Carriage plate for a robot on a floor track, 150 a year. The datum is the arm's axis on the plate's top; y runs along the track.

- Below: spacer bars on guide blocks at x ±510, y -330, 100 and 530, each with four M12 threads on a 60 mm square. The outer wipers end at y -400 and 600.
- Above: the arm's base, with M24 bolts at (±325, ±190) and (±190, ±325), and 20 mm pins at (±350, 0): a round one at x -350, and a flat-sided one at x 350 that locates in y only.
- Track drive at (-627, 330): 118 mm nose through the plate, ±4 mm adjustment in x, M12 screws at ±50, ±102.
- M12 x 1 switches at (-380, -290) and (-380, 490); lubricator stud M10 at (-609, 190); oil pump at (-690, 20), two M8, 90 apart in y.
- Cable chain bracket, M10 at (-740, 560) and (-680, 560). The chain runs beyond x -775.
- Block for the drive's adjusting screw, M10 at (-730.5, 307) and (-730.5, 353). Pinion guard, M6 from below at (-720, 185) and (-720, 365).
- Cable clips, M6 at (-450, -120) and (-450, 300). The pump's hose goes down through a grommet in a 12 mm hole at (-745, 150).

One block row takes 21 kN. End buffers at x ±510 push with 80 kN each.

Everything bolts to one level, so a single flat plate does the job: S355, 30 thick, 1,325 x 1,040 mm. Between the base bolts at 325 and the blocks at 510 it bends with 21 kN x 185 mm. Over the 860 mm between the outer blocks that is 30 MPa. The thickness also lets the M24 bolts engage over more than their diameter.

It reaches from y -420 to 620, so its edges meet the buffers 20 mm before the wipers would. To the left it stops at -770, short of the chain.

The outline is plasma cut from ground plate, and the holes are drilled in a jig. The two pin holes are reamed in the jig that also serves the base, so any base fits any plate. The block screws are sunk 13 mm, which hides their 12 mm heads. A 128 mm bore lets the drive's nose move 4 mm each way. The plate weighs about 320 kg, so it has four M16 threads for eye bolts.

The model, in build123d:

```python
"""Deck. The origin is on the arm's axis, on the plate's underside; its top, the brief's datum, is at z = 30."""

import math
from collections import namedtuple
from build123d import *

PITCH = {3: 0.5, 4: 0.7, 5: 0.8, 6: 1, 8: 1.25, 10: 1.5, 12: 1.75, 16: 2, 20: 2.5, 24: 3}
CLEAR = {3: 3.4, 4: 4.5, 5: 5.5, 6: 6.6, 8: 9, 10: 11, 12: 13.5, 16: 17.5, 20: 22, 24: 25}
LEAD_IN = 0.5
PLATE_EDGE = 0.5
HUB_PRESS = 0.03
BEAM_W = 120
BEAM_X = 490
BEAM_OUT = BEAM_X + BEAM_W / 2
RAIL_X = 510
BLOCK_HOLES = 60
BLOCK_PITCH = 430
RACK_MODULE = 3
RACK_SIZE = 29
RACK_BACK = BEAM_OUT + 6
RACK_LINE = RACK_BACK + RACK_SIZE - RACK_MODULE
FLAG_X = -380
DECK_LEFT, DECK_RIGHT, DECK_FRONT, DECK_BACK, DECK_T = -770, 555, -420, 620, 30
LIFTING_HOLES = [(x, y) for x in (DECK_LEFT + 150, DECK_RIGHT - 130) for y in (DECK_FRONT + 35, DECK_BACK - 35)]  # M16, for eye bolts
DECK_Y = (DECK_FRONT + DECK_BACK) / 2
PINION_TEETH = 30
FELT_TEETH = 18
DRIVE_Y = 330
FELT_Y = 190
DRIVE_X, FELT_X = (-RACK_LINE - RACK_MODULE * teeth / 2 for teeth in (PINION_TEETH, FELT_TEETH))
GEARBOX_NOSE = 120
SLIDE_W = 170
SLIDE_BOLTS = (100, 204)
SLIDE_WAY = 4
PUSHER_W = 25
PUSHER_BOLTS = 46
PUSHER_GAP = 6
PUMP_AT, PUMP_HOLES, HOSE_WAY = (-690, 20), 90, (-745, 150)
SWITCH_Y = [DECK_FRONT + 130, DECK_BACK - 130]
SHIELD_X = -704
SHIELD_Y = 275
SHIELD_LIP = (220, 28)
SHIELD_SCREWS = 180
CHAIN_Y = 560
CHAIN_BOLTS = (-740, -680)
BASE_BOLTS = [(s * a, t * b) for a, b in ((325, 190), (190, 325)) for s in (-1, 1) for t in (-1, 1)]
BASE_PINS, BASE_PIN_D = [(0, -350), (0, 350)], 20
HOSE_GRIP = (4, 12)
X = Vector(1, 0, 0)
Y = Vector(0, 1, 0)
HERE = Location()


def facing(origin, way, across=None):
    """A place whose z points along way."""
    way = Vector(way).normalized()
    across = Vector(across) if across is not None else X if abs(way.X) < 0.7 else Y
    return Plane(origin, across - way * across.dot(way), way).location


def grid(at, dx, dy):
    return [at * Pos(s * dx / 2, t * dy / 2) for s in ((-1, 1) if dx else (0,)) for t in ((-1, 1) if dy else (0,))]


def outline(corners):
    """A sketch through corners (x, y) or (x, y, radius)."""
    face = Face(Wire.make_polygon([c[:2] for c in corners]))
    for x, y, r in (c for c in corners if len(c) > 2):
        face = face.fillet_2d(r, [face.vertices().sort_by_distance((x, y, 0))[0]])
    return face if face.normal_at().Z > 0 else -face


def half(profile, at=HERE):
    """The half section (r, z) of a round piece, and its axis: what revolve takes."""
    return (at * Plane.XZ.location) * outline(profile), Axis(at.position, Plane(at).z_dir)


def oblong(w, h, r=0, at=HERE):
    return at * outline([(s * w / 2, t * h / 2, r)[:3 if r else 2] for s, t in ((-1, -1), (1, -1), (1, 1), (-1, 1))])


def rod(d, z0, z1, at=HERE):
    return Solid.make_cylinder(d / 2, z1 - z0, Plane(at * Pos(0, 0, z0)))


Cut = namedtuple("Cut", "kind at d depth above fine cone", defaults=[0, None, 0])


def tapped(places, size, depth):
    return [Cut("tap", at, size, depth) for at in places]


def tapped_through(places, size, wall, fine=None):
    return [Cut("tap through", at, size, wall, fine=fine) for at in places]


def drilled(places, d, wall):
    return [Cut("drill", at, d, wall) for at in places]


def reamed(places, d, wall):
    return [Cut("ream", at, d, wall) for at in places]


def spot_faced(places, d, above):
    return [Cut("spot", at, d, 0, above) for at in places]


def bored(at, d, depth, cone=0):
    return [Cut("bore", at, d, depth, cone=cone)]


def flare(cone, angle=30):
    return cone * math.tan(math.radians(angle))


def cutter(c):
    r = c.d / 2
    if c.kind == "tap":
        core, floor = r - PITCH[c.d] / 2, -c.depth - 2 * PITCH[c.d]
        profile = [(0, 0), (r, 0), (r, -c.depth), (core, -c.depth), (core, floor), (0, floor - core * math.tan(math.radians(20)))]
    elif c.kind == "dowel":
        profile = [(0, 0), (r, 0), (r, -c.depth), (r - 0.1, -c.depth), (r - 0.1, -c.depth - 1), (0, -c.depth - 1 - r * math.tan(math.radians(20)))]
    elif c.kind == "ream blind":
        profile = [(0, 0), (r, 0), (r, -c.depth), (r - 0.15, -c.depth), (0, -c.depth - (r - 0.15) * math.tan(math.radians(31)))]
    elif c.kind == "bore":
        profile = [(0, 0), (r + (flare(c.cone) or LEAD_IN), 0), (r, -(c.cone or LEAD_IN)), (r, -c.depth), (0, -c.depth)]
    else:
        return rod(c.d, -c.depth, c.above, c.at)
    face, axis = half(profile, c.at)
    return Solid.revolve(face, 360, axis)


def holes(cuts):
    """Takes the seats, then the spot faces, then the holes out of the piece being built."""
    for c in (c for c in cuts if c.kind == "bore"):
        add(cutter(c), mode=Mode.SUBTRACT)
    for kinds in (("spot",), ("drill", "ream", "ream blind", "dowel", "tap", "tap through")):
        if tools := [cutter(c) for c in cuts if c.kind in kinds]:
            add(tools, mode=Mode.SUBTRACT)


BLOCK_SCREWS = [at for k in (-1, 0, 1) for at in grid(Pos(0, k * BLOCK_PITCH), BLOCK_HOLES, BLOCK_HOLES)]
DECK_FACE, DECK_SINK = Pos(0, 0, DECK_T), 13
ON_DECK = DECK_FACE * Rot(0, 0, -90)
DECK_SCREWS = [Pos(s * RAIL_X, DECK_Y, DECK_T - DECK_SINK) * at for s in (-1, 1) for at in BLOCK_SCREWS]
SLIDE_SEAT, FELT_SEAT, PUMP_SEAT = (DECK_FACE * Pos(*p) for p in ((DRIVE_X, DRIVE_Y), (FELT_X, FELT_Y), PUMP_AT))
PUSHER_SEAT = SLIDE_SEAT * Pos(-(SLIDE_W + PUSHER_W) / 2 - PUSHER_GAP, 0)
SWITCH_SEATS = [DECK_FACE * Pos(FLAG_X, y) for y in SWITCH_Y]
DECK_CLIPS = [DECK_FACE * Pos(x, y) * Rot(0, 0, 90) for x, y in ((-450, 300), (-450, -120))]
SHIELD_SEAT = facing((SHIELD_X, SHIELD_Y, 0), X)  # y is up on this place
SHIELD_HOLES = grid(facing((0, 0, 12 - SHIELD_LIP[1]), -Y), SHIELD_SCREWS, 0)
DECK_CUTS = (tapped(DECK_CLIPS + [SHIELD_SEAT * at for at in SHIELD_HOLES], 6, 12) + bored(SLIDE_SEAT, GEARBOX_NOSE + 2 * SLIDE_WAY, DECK_T)
             + tapped_through(grid(SLIDE_SEAT, *SLIDE_BOLTS), 12, DECK_T) + tapped(grid(PUSHER_SEAT, 0, PUSHER_BOLTS), 10, 19)
             + spot_faced(DECK_SCREWS, 20, DECK_SINK) + drilled(DECK_SCREWS, CLEAR[12], DECK_T - DECK_SINK)
             + tapped_through([ON_DECK * Pos(*p) for p in BASE_BOLTS], 24, DECK_T) + reamed([ON_DECK * Pos(*p) for p in BASE_PINS], BASE_PIN_D - HUB_PRESS, DECK_T)
             + tapped_through([DECK_FACE * Pos(*p) for p in LIFTING_HOLES], 16, DECK_T) + tapped([facing((0, DECK_FRONT, DECK_T / 2), -Y)], 10, 19) + drilled([DECK_FACE * Pos(*HOSE_WAY)], HOSE_GRIP[1], DECK_T)
             + drilled([FELT_SEAT], CLEAR[10], DECK_T) + tapped_through(SWITCH_SEATS, 12, DECK_T, 1) + tapped(grid(PUMP_SEAT, 0, PUMP_HOLES), 8, 16) + tapped([DECK_FACE * Pos(x, CHAIN_Y) for x in CHAIN_BOLTS], 10, 19))


def deck_outline():
    return oblong(DECK_RIGHT - DECK_LEFT, DECK_BACK - DECK_FRONT, 10, Pos((DECK_LEFT + DECK_RIGHT) / 2, DECK_Y))


with BuildPart() as part:
    extrude(deck_outline(), DECK_T)
    chamfer(part.edges().filter_by(Plane.XY), PLATE_EDGE)
    holes(DECK_CUTS)

result = part.part
```
